Each filter basket of a pool robot has two upper rear windows, 90 × 56 mm with 4 mm corners and 12 mm of wall between them. Every window needs a screen that stops debris over 0.2 mm and lets water through at about 0.1 m/s. The wall is polypropylene, 2 mm thick, and is moulded around the screen while this lies flat on the mould's core, so the screen meets the melt at well over 200 °C. Later it is hosed out and brushed by hand, and stays in chlorinated water for years. At two per robot the need is 60,000 a year.

The screen must survive the melt and then be held by it. Polyester mesh does both: it melts at about 255 °C, above the polypropylene's usual moulding temperature, and the plastic flows through its openings and locks it in. A mesh of 180 µm meets the 0.2 mm limit.

The piece is a plain rectangle of 94 × 60 mm with 3 mm corners. That gives 2 mm of lap on every side of the window for the wall to grip. Two neighbouring pieces still leave 8 mm of solid wall between them. At 0.3 mm the cloth takes up little of the 2 mm wall.

I cut it flat with a steel-rule die, which is cheap and quick to replace. One separate piece per window lies flatter on the core than a single cloth across both would.

CAD program (build123d, mm):

```python
"""Rear mesh."""

import math
from build123d import *

MESH_T, MESH_LAP = 0.3, 2
REAR_WINDOWS = [(x, x + 90, 112, 168) for x in (-96, 6)]
ADD = Mode.ADD


def tan(degrees):
    return math.tan(math.radians(degrees))


def level(z):
    """Sketch plane for (x, y); depths run up."""
    return Plane.XY.offset(z)


def box(u0, u1, v0, v1, r=0):
    return [(u0, v0, r), (u1, v0, r), (u1, v1, r), (u0, v1, r)]


def moved_in(corners, inset):
    """The corners (u, v, radius) with each side moved in; inset is one size, or one for each side."""
    points, count = [Vector(c[0], c[1]) for c in corners], len(corners)
    insets = inset if isinstance(inset, list) else [inset] * count
    hand = math.copysign(1, sum(points[k - 1].cross(points[k]).Z for k in range(count)))
    normals = [Vector(0, 0, hand).cross(points[(k + 1) % count] - points[k]).normalized() for k in range(count)]
    result = []
    for k, corner in enumerate(corners):
        a, b, p, q = normals[k - 1], normals[k], insets[k - 1], insets[k]
        bend, r = a.cross(b).Z, corner[2] if len(corner) > 2 else 0
        shift = Vector(p * b.Y - q * a.Y, q * a.X - p * b.X) / bend if abs(bend) > 1e-6 else a * p
        result.append((corner[0] + shift.X, corner[1] + shift.Y, r and max(r - math.copysign(1, bend * hand) * (p + q) / 2, 0.3)))
    return result


def sketch(corners, plane=Plane.XY, inset=0):
    """A face through corners (u, v) or (u, v, radius)."""
    corners = moved_in(corners, inset)
    points, runs, edges = [Vector(c[0], c[1]) for c in corners], [], []
    for k, (_, _, r) in enumerate(corners):
        here = points[k]
        back, on = (points[k - 1] - here).normalized(), (points[(k + 1) % len(points)] - here).normalized()
        half = math.radians(back.get_angle(on)) / 2
        runs.append([here + back * (r / math.tan(half)), here + (back + on).normalized() * (r / math.sin(half) - r), here + on * (r / math.tan(half))] if r else [here])
    for run, following in zip(runs, runs[1:] + runs[:1]):
        if len(run) == 3:
            edges.append(Edge.make_three_point_arc(*run))
        if (following[0] - run[-1]).length > 1e-4:
            edges.append(Edge.make_line(run[-1], following[0]))
    return plane * Face(Wire(edges))


def pad(corners, plane, depth, draft=0, inset=0, mode=ADD):
    """The outline drawn out by depth; with draft it narrows on the way."""
    if not draft:
        return extrude(sketch(corners, plane, inset), abs(depth), dir=plane.z_dir * math.copysign(1, depth), mode=mode)
    return loft([sketch(corners, plane, inset), sketch(corners, plane.offset(depth), inset + abs(depth) * tan(draft))], ruled=True, mode=mode)


def mesh_outline(windows):
    """The cloth over a group of windows."""
    u0, u1, v0, v1 = (pick(w[k] for w in windows) + way * MESH_LAP for k, pick, way in ((0, min, -1), (1, max, 1), (2, min, -1), (3, max, 1)))
    return box(u0, u1, v0, v1, 3)


outline = mesh_outline(REAR_WINDOWS[:1])

with BuildPart() as cloth:
    pad(outline, level(0), MESH_T)

result = cloth.part
```
